This ring carries the knife edge on which a probe's CF40 flange seals. It ends a bellows that must be welded and leak tested before the moving stage is lowered over it, so it has to pass a 51 mm bore.

Heights are measured down from the sealing face. A split bolt ring closes round the part afterwards. Its bore is 48.3 mm down to 6.2 mm; from there to 20.7 mm a tongue reaches in to 42.5 mm. The bellows' tube, 38.05 mm outside, enters from below and ends at 5.3 mm. Its 42 mm shoulder lies at 22.7 mm.

Six M6 screws in the bolt ring crush the copper gasket with about 40 kN in all. With the chamber vented, the bellows may push the part upward. Inside is 1e-10 mbar, and bakes reach 200 °C.

The bolt ring has to hold this part both ways, so it becomes a spool round the ring's tongue. I turn it from hollow bar in 304L, which welds cleanly to the tube.

The head is 48.25 mm across, which centres it in the ring and still passes the 51 mm bore. Its knife tip stands 5.55 mm above the tongue, on which the head rests over about 410 mm², so 40 kN gives roughly 100 MPa. Below it the neck is 42 mm outside and 38.1 mm inside, a wall of just under 2 mm. A lower collar, 1.75 mm thick, catches the tongue from beneath with 0.25 mm of play when the bellows pushes up.

The tube is welded from inside the bore, on the vacuum side, so no gap is left open to the vacuum. Shoulder and knife edge are cut in one chucking, since the tip's height above that shoulder decides how deep it bites.

The model, in CadQuery:

```python
"""Flange insert. Carries the CF40 knife edge, and is small enough to pass through the moving stage's 51 mm bore.

Origin on the axis, 12.7 mm below the sealing face; z points up toward that face.
"""

from math import radians, tan
import cadquery as cq

EDGE = 0.5
KNIFE_DEPTH, KNIFE_FLOOR, KNIFE_ANGLE, KNIFE_BACK = 0.65, 1.2, 20, 0.2
KNIFE_LAND = 0.1  # the flat on the tip, where its height is gauged
FLANGE_T = 12.7
FLANGE_RECESS = 48.3
FLANGE_KNIFE = 41.9
TONGUE_D, TONGUE_TOP, TONGUE_PLAY, INSERT_PLAY = 42.5, 6.5, 0.25, 0.05
PILOT_L = 8
INSERT_DROP = 10
TUBE_D = 38.1


def ring(outer, bore, z0, z1):
    return cq.Workplane("XY", origin=(0, 0, z0)).circle(outer / 2).circle(bore / 2).extrude(z1 - z0)


def gasket_recess(recess, knife, face, way):
    """Section of a CF flange's recess with its knife edge, in the face at that height; way is 1 where the metal lies above it."""
    outer, inner = (knife + KNIFE_LAND) / 2, (knife - KNIFE_LAND) / 2
    wall_depth = KNIFE_DEPTH + (recess / 2 - outer) * tan(radians(KNIFE_ANGLE))
    points = [(0, 0), (recess / 2, 0), (recess / 2, wall_depth), (outer, KNIFE_DEPTH), (inner, KNIFE_DEPTH), (inner - KNIFE_BACK, KNIFE_FLOOR), (0, KNIFE_FLOOR)]
    return [(r, face + way * depth) for r, depth in points]


def knife_edge(recess, knife, face, way):
    return (
        cq.Workplane("XZ")
        .polyline(gasket_recess(recess, knife, face, way))
        .close()
        .revolve(360, (0, 0, 0), (0, 1, 0))
    )


result = (
    ring(FLANGE_RECESS - INSERT_PLAY, TUBE_D, -INSERT_DROP, FLANGE_T)
    .faces("<Z")
    .edges()
    .chamfer(EDGE)
    .cut(knife_edge(FLANGE_RECESS, FLANGE_KNIFE, FLANGE_T, -1))
    .cut(ring(FLANGE_RECESS, TONGUE_D - EDGE, -PILOT_L - TONGUE_PLAY, TONGUE_TOP))
)
```
